In a hydraulic busbar cutter the ram pushes the blade down with the floor of a slot. On the way back something has to pull the blade up again: a cross pin through the ram's fork. Distances are from the ram's axis.
- The fork is 40 mm in diameter and has a 14 mm cross bore. At the front the bore opens into a recess 22 mm in diameter, whose floor lies at 15 mm. At the rear it ends on a flat at 17 mm.
- The blade between the fork's legs is 9 mm thick and has a 14.5 mm hole.
- The return spring pulls with 11 N/mm × 91 mm = 1,000 N at full stroke, all of which reaches the pin if the blade sticks.
- Fork and pin travel 48 mm between two plates, whose inner faces stand at 23.8 mm. Each plate has a window 122 mm wide and 47 mm high, through which the pin can be reached and drawn out when the ram is up.
- A fitter must be able to take the pin out with hand tools, and it must not work loose.
- We need 600 a year.

The pin only lifts the blade, so strength does not set its size. In double shear 1,000 N acts on 2 × 152 mm², or 3.3 MPa. The fork's 14 mm bore does set it: a 13.9 mm shank slides in by hand.

A head 21 mm across and 5 mm thick sits in the front recess and ends 20 mm from the axis, 3.8 mm short of the plate. At the rear an E-clip holds the pin, because it comes off with a screwdriver or pliers. Its groove is 10 mm in diameter and starts 32.3 mm from the head. Seat and flat are 32 mm apart, so the clip goes on with 0.3 mm to spare. The shank ends 21.3 mm from the axis, which leaves 2.5 mm to the rear plate.

It is turned from toughened 42CrMo4 bar in one clamping, parted off and faced. The 0.8 mm chamfer at the tip helps it find the blade's hole.

CAD program (build123d, mm):

```python
"""Blade pin. Z = 0 is the underside of its head, 15 mm in front of the ram's axis; Z points to the rear."""

from build123d import *

BLADE_PIN_D = 14
BLADE_PIN_HEAD = 21
BLADE_PIN_HEAD_H = 5
FORK_D = 40
FORK_FLAT = 17
BLADE_PIN_GROOVE = (10, FORK_D / 2 - BLADE_PIN_HEAD_H + FORK_FLAT + 0.3, 1.25)


def outline(corners):
    """A polygon, rounded at the corners that give a radius."""
    with BuildSketch() as sketch:
        with BuildLine():
            Polyline([corner[:2] for corner in corners], close=True)
        make_face()
        for x, y, radius in (corner for corner in corners if len(corner) == 3):
            fillet(sketch.vertices().sort_by_distance((x, y, 0))[0], radius)
    face = sketch.face()
    return face if face.normal_at().Z > 0 else -face


def steps(start, *lands):
    """The (radius, z) contour of a shaft; a land is diameter, end, chamfer at its start, chamfer at its end."""
    contour = []
    for d, end, first, last in lands:
        contour += [(d / 2 - first, start), (d / 2, start + first), (d / 2, end - last), (d / 2 - last, end)]
        start = end
    return list(dict.fromkeys(contour))


def turned(contour, *grooves):
    """The solid inside a contour about Z, less its grooves."""
    with BuildPart() as part:
        with BuildSketch(Plane.XZ):
            add(outline([(0, contour[0][1]), *contour, (0, contour[-1][1])]))
            for root, start, width in grooves:
                with Locations((root / 2, start)):
                    Rectangle(root, width, align=Align.MIN, mode=Mode.SUBTRACT)
        revolve(axis=Axis.Z)
    return part.part


BLADE_PIN = steps(-BLADE_PIN_HEAD_H, (BLADE_PIN_HEAD, 0, 0.5, 0), (BLADE_PIN_D - 0.1, BLADE_PIN_GROOVE[1] + 4, 0, 0.8))

result = turned(BLADE_PIN, BLADE_PIN_GROOVE)
```
